Behind a machine's steel beam lies a long sheet trough for a drag chain. Brackets at 1,200 mm spacing hold it out from the beam's flat vertical back, four to a machine and 200 a year. The trough is 180 mm wide with a flat, level underside, and its centre line is 350 mm from the beam. Each bracket should support the whole width. Chain, cables and trough put about 150 N on the most loaded one; take 300 N at the centre line to cover the shaking as the chain runs. The space below is free.

The trough's far edge is 350 + 90 = 440 mm from the beam, and that is the arm's length. Its top edge is straight and level, for the trough to lie on and be welded to.

Bending is greatest at the beam and fades to nothing outward, so the arm tapers from 100 mm deep at the root to 25 mm at the tip. At the root 300 N x 350 mm = 105 N m acts on a modulus of 10 x 100² / 6 = 16,700 mm³, about 6 MPa. The deep root also gives a long weld to the beam.

It is cut from 10 mm S235 plate by laser. A thinner plate would carry the weight too, but the arm has no flange, and the thickness is all that resists a knock from the side. Four straight cuts make the piece, with no holes and no folds.

The model, in OpenSCAD:

```openscad
// Trough arm, lying flat: x runs out from the beam's back, y = 0 is the top edge, and +Y is up on the machine.

$fn = 96;

SEAT = 24;
EDGE_BREAK = 0.3;  // cut edges are broken at the bench
GUIDE_30_H = 26;
BEAM_TUBE = [350, 520, 10, 20];
BEAM_FRONT = GUIDE_30_H + SEAT;
BEAM_BACK = BEAM_FRONT + BEAM_TUBE[0];
COLUMN_T = 10;
TROUGH = [180, 50, 2];
TROUGH_AT = [-440, 750, 1280];
TROUGH_ARM_L = TROUGH_AT[1] + TROUGH[0] / 2 - BEAM_BACK;

// A flat convex plate with its outline broken on both faces.
module broken_plate(points, t) {
    hull() {
        linear_extrude(t)
            offset(delta = -EDGE_BREAK)
                polygon(points);
        translate([0, 0, EDGE_BREAK])
            linear_extrude(t - 2 * EDGE_BREAK)
                polygon(points);
    }
}

points = [[0, 0], [0, -100], [TROUGH_ARM_L, -25], [TROUGH_ARM_L, 0]];
t = COLUMN_T;

broken_plate(points, t);
```
